This contact senses a finger through the plastic crown of a toy's head. It must lie against the inside of the crown without an air gap and connect to a circuit board that stands upright below it.

The datum is the centre of a 1.2 mm plated hole in the board's front face. The board is 1 mm thick, and its edge is 5.5 mm from the hole toward the crown. Under the crown is a flat, 8.9 mm in diameter, beyond which the wall curves inward. Its plane crosses the board's front face 8 mm from the hole and makes an angle of 79 degrees with it, and the flat's centre lies 2.7 mm behind that face. The board is screwed in with the contact already on it, so the contact must take up the tolerances of both. Each toy has two, which makes 20,000 a year.

Tolerances between board and crown call for a spring, and the board calls for solder. Phosphor bronze strip does both once it is tinned. At 0.15 mm thick it is stamped and bent in one run.

The stem, 7 by 2.4 mm, lies on the board's front face and reaches past its edge. There it turns by 79 degrees, with an inner radius of 0.4 mm, into a paddle that lies flat under the crown. The paddle is 6 mm long and 7 mm wide, which gives the finger about 40 mm² to act on and stays within the 8.9 mm flat. Its free corners are rounded by 2.5 mm, which keeps them 0.2 mm inside the flat's edge.

At the other end a leg, 0.8 mm wide, bends into the plated hole and stands about 0.8 mm out of the board's back for the solder. The shape is drawn as it sits; the strip is bent 8 degrees more open, so that the paddle presses on the crown.

The part in CadQuery (millimetres):

```python
"""Touch electrode.

The origin is at the stem's root, 0.475 mm from the hole's centre toward the crown and 0.15 mm in front of the board's front face.
X runs along the stem toward the crown, and Z toward the board's back.
"""

import math
import cadquery as cq

HEAD_R = 35.5
CROWN_Y = -6.8
LEAF_T = 0.15
LEAF_STEM = (7, 2.4)
LEAF_PADDLE = (6, 7)
LEAF_CORNERS = (0.5, 2.5)
LEAF_BEND = 0.4
LEAF_LEG = (1.4, 0.8)
LEAF_ANGLE = math.degrees(math.acos(-CROWN_Y / HEAD_R))


def make_touch_electrode():  # a spring leaf whose paddle lies on the flat under the crown
    length, width = LEAF_STEM
    knee_z = LEAF_BEND + LEAF_T
    stem = cq.Workplane("XY").box(length, width, LEAF_T, centered=(False, True, False))
    knee = (
        cq.Workplane("YZ", origin=(length, 0, 0))
        .center(0, LEAF_T / 2)
        .rect(width, LEAF_T)
        .revolve(LEAF_ANGLE, (0, knee_z - LEAF_T / 2), (-1, knee_z - LEAF_T / 2))
    )
    neck = (
        cq.Workplane("XY", origin=(length, 0, 0))
        .box(2 * LEAF_BEND, width, LEAF_T, centered=(False, True, False))
    )
    paddle = (
        cq.Workplane("XY", origin=(length + LEAF_BEND, 0, 0))
        .box(*LEAF_PADDLE, LEAF_T, centered=(False, True, False))
        .edges("|Z and <X").fillet(LEAF_CORNERS[0])
        .edges("|Z and >X").fillet(LEAF_CORNERS[1])
        .union(neck)
        .rotate((length, 0, knee_z), (length, -1, knee_z), LEAF_ANGLE)
    )
    root = (
        cq.Workplane("YZ")
        .center(0, LEAF_T / 2)
        .rect(LEAF_LEG[1], LEAF_T)
        .revolve(90, (0, knee_z - LEAF_T / 2), (1, knee_z - LEAF_T / 2))
    )
    leg = (
        cq.Workplane("XY", origin=(-knee_z, 0, knee_z))
        .box(LEAF_T, LEAF_LEG[1], LEAF_LEG[0], centered=(False, True, False))
    )
    return stem.union(knee).union(paddle).union(root).union(leg)


result = make_touch_electrode()
```
